- Carries one jaw of a three-jaw gripper on its ball carriage and takes the drive from a central pinion. 900 a year, all alike.
- Datum: gripper axis u = 0, jaw line v = 0, carriage top z = 0, jaw open. Travel: 20.5 mm inward.
- Carriage: centre u = 39.5, v = −2.5, 20 wide, accurate side at v = 7.5; four M3 threads, 10 × 15 mm apart, only 3 deep.
- Pinion: 24 teeth, module 0.8, 20°, z = 1.2 to 10.2; mesh on the +v side.
- Jaw: sits at z = 5; M3 screw at u = 42.5, v = 0; 3 mm pins at (49, 0) and (38.5, −5.3). Its cover plate passes at z = 10.5.
- Stops: walls at u = 14 and 47.5, from v = 8 to 14.2, between z = −4.5 and −0.5.
- Two more of these work at 120° in the same plane.
- Housing: channel 28.6 wide about v = 0, closed 54.5 mm from the gripper axis, with 5.5 mm corner radii; a way 11 wide about v = 10, from u = −28 to 32, lets the bar through.
- Force: 80 N, or 240 N if one jaw takes all.

If bar and saddle were separate, their joint would add error to the mesh. I mill both from one piece of 42CrMo4, with a lug below that lies on the carriage's accurate side. The lug also meets the stops. The teeth are cut with the part set from seat and lug, then induction hardened.

Eleven teeth make 27.6 mm, enough for 20.5 mm of travel with at least one tooth pitch left beyond the pinion's centre at either end.

The bar is 5 mm high and 4.2 mm deep behind the tooth roots. With the jaw open, 80 N brings about 29 N of separating force at 25 mm, and pulls 3.1 mm off the bar's middle: roughly 70 MPa, and 210 MPa at 240 N.

All three bars share a plane, so each runs 0.25 mm above the next saddle, and its tail is slanted to let the next bar's tip pass. Sunk button-head screws reach 2.7 mm into the carriage, just short of the thread's end.

CAD program (OpenSCAD, mm):

```openscad
// Rack. Toothed bar, saddle and lug in one, so that the guide alone sets the mesh. x is u, pointing outward, and y is v; drawn with the jaw open, the seat on the carriage at z = 0.

$fn = 96;
eps = 0.01;

STROKE = 20.5;
JAW_OPEN = 49;
LEAD = 0.3;  // lead-in of the pin holes
TIGHT = -0.02;
DOWEL = 3;
RAIL_V = -2.5;  // off the jaw's centre line, so that the three carriages come closer at the middle
CARRIAGE_W = 20;
CARRIAGE_U = 39.5;
CARRIAGE_HOLES = [10, 15];
MODULE = 0.8;
TEETH = 24;
PRESSURE = 20;
BACKLASH = 0.04;  // the backlash is taken off both pinion and rack
PITCH_R = MODULE * TEETH / 2;
TOOTH_PITCH = PI * MODULE;
RACK_TEETH = 11;
RACK_T = 6;
RACK_BAR = 5;
RACK_LIFT = 0.25;  // each bar passes RACK_LIFT over the next rack's saddle; at 80 N it gives 0.06
RACK_FACE = PITCH_R - MODULE;
RACK_ROOT = PITCH_R + 1.25 * MODULE;
RACK_BACK = RACK_FACE + RACK_T;
RACK_TIP = -TOOTH_PITCH;
CROSSING = 0.4;  // the least room between a jaw or rack and the next rack
TAIL_SLANT = tan(60);
TAIL_LAND = 0.8;
TAIL_FROM = RACK_TIP + 2 * (RACK_FACE * TAIL_SLANT - CROSSING);  // the racks' faces make a triangle, and each is shorter than its side
SADDLE_FROM = 30.7;
SADDLE_T = 5;
SADDLE_SIDE = 13.8;
SADDLE_NOSE = 5.5;
SADDLE_CORNER = 1.5;
WING_FROM = 26.5;  // the wing reaches inward under the bar
WING_TAPER = 3;
SADDLE_HOLE = 3.2;
SADDLE_SEAT_D = 6;
SADDLE_SEAT_DEPTH = 2.7;
LUG_FROM = 34.5;  // its flank lies on the carriage's datum side, its ends meet the stops
LUG_TO = 47.5;
LUG_H = 3.5;
LUG_CORNER = 2.2;
PAD_L = 8;
JAW_TO = JAW_OPEN + PAD_L / 2;
JAW_SCREW_U = 42.5;
HEEL_PIN = [38.5, -5.3];
RACK_UNDER = SADDLE_T + RACK_LIFT;
LUG_V = RAIL_V + CARRIAGE_W / 2;

CARRIAGE_SCREWS = [for (i = [-1, 1], j = [-1, 1])
    [CARRIAGE_U + i * CARRIAGE_HOLES[0] / 2, RAIL_V + j * CARRIAGE_HOLES[1] / 2]];
JAW_SCREWS = [[JAW_SCREW_U, 0]];
JAW_PINS = [[JAW_OPEN, 0], HEEL_PIN];

// A pin hole with its lead-in.
module reamed(d, depth) {
    plain(d, depth);
    translate([0, 0, -LEAD]) cylinder(h = LEAD, r1 = d / 2, r2 = d / 2 + LEAD);
    cylinder(h = eps, r = d / 2 + LEAD);
}

// A hole with a counterbore.
module stepped(d, seat, seat_depth, depth) {
    plain(d, depth);
    translate([0, 0, -seat_depth]) cylinder(h = seat_depth + eps, d = seat);
}

module plain(d, depth) {
    translate([0, 0, -depth - eps]) cylinder(h = depth + 2 * eps, d = d);
}

module from_above(points, z) {
    for (p = points) translate([p[0], p[1], z]) children();
}

// Its inner end is hollowed to pass the pinion; its wing reaches under the bar, and is narrower than the bar to pass the next carriage's corner.
module saddle_outline() {
    room = PITCH_R + MODULE + CROSSING;
    difference() {
        polygon([
            [SADDLE_FROM + SADDLE_CORNER, -SADDLE_SIDE],
            [JAW_TO - SADDLE_NOSE, -SADDLE_SIDE],
            [JAW_TO, SADDLE_NOSE - SADDLE_SIDE],
            [JAW_TO, SADDLE_SIDE - SADDLE_NOSE],
            [LUG_TO, SADDLE_SIDE],
            [WING_FROM, SADDLE_SIDE],
            [WING_FROM, 0],
            [SADDLE_FROM, 0],
            [SADDLE_FROM, SADDLE_CORNER - SADDLE_SIDE]
        ]);
        translate([STROKE, 0]) circle(r = room);
    }
}

// A rack's bar before its teeth are cut; its tail is slanted along the way that the next rack's tip takes past it.
module bar_outline() {
    end = TAIL_FROM + (SADDLE_SIDE - TAIL_LAND - RACK_FACE) * TAIL_SLANT;
    polygon([
        [RACK_TIP, RACK_FACE],
        [TAIL_FROM, RACK_FACE],
        [end, SADDLE_SIDE - TAIL_LAND],
        [end, SADDLE_SIDE],
        [WING_FROM + WING_TAPER, SADDLE_SIDE],
        [WING_FROM, RACK_BACK],
        [RACK_TIP, RACK_BACK]
    ]);
}

module lug_outline() {
    polygon([
        [LUG_FROM, LUG_V],
        [LUG_TO, LUG_V],
        [LUG_TO, SADDLE_SIDE - LUG_CORNER],
        [LUG_TO - LUG_CORNER, SADDLE_SIDE],
        [LUG_FROM + LUG_CORNER, SADDLE_SIDE],
        [LUG_FROM, SADDLE_SIDE - LUG_CORNER]
    ]);
}

slope = tan(PRESSURE);
gap = TOOTH_PITCH / 4 + BACKLASH / 2;
wide = gap + MODULE * slope;
narrow = gap - 1.25 * MODULE * slope;

module toothed_outline() {
    difference() {
        bar_outline();
        for (k = [0 : RACK_TEETH])
            translate([RACK_TIP + k * TOOTH_PITCH, 0])
                polygon([
                    [-wide, RACK_FACE - eps],
                    [-wide, RACK_FACE],
                    [-narrow, RACK_ROOT],
                    [narrow, RACK_ROOT],
                    [wide, RACK_FACE],
                    [wide, RACK_FACE - eps]
                ]);
    }
}

module rack() {
    difference() {
        union() {
            linear_extrude(SADDLE_T) saddle_outline();
            // the bar's foot, from the saddle up into the bar
            linear_extrude(RACK_UNDER + eps)
                intersection() {
                    bar_outline();
                    saddle_outline();
                }
            translate([0, 0, RACK_UNDER]) linear_extrude(RACK_BAR) toothed_outline();
            translate([0, 0, -LUG_H]) linear_extrude(LUG_H + eps) lug_outline();
        }
        from_above(CARRIAGE_SCREWS, SADDLE_T)
            stepped(SADDLE_HOLE, SADDLE_SEAT_D, SADDLE_SEAT_DEPTH, SADDLE_T);
        from_above(JAW_SCREWS, SADDLE_T) plain(3, SADDLE_T);
        from_above(JAW_PINS, SADDLE_T) reamed(DOWEL + TIGHT, SADDLE_T);
    }
}

rack();
```
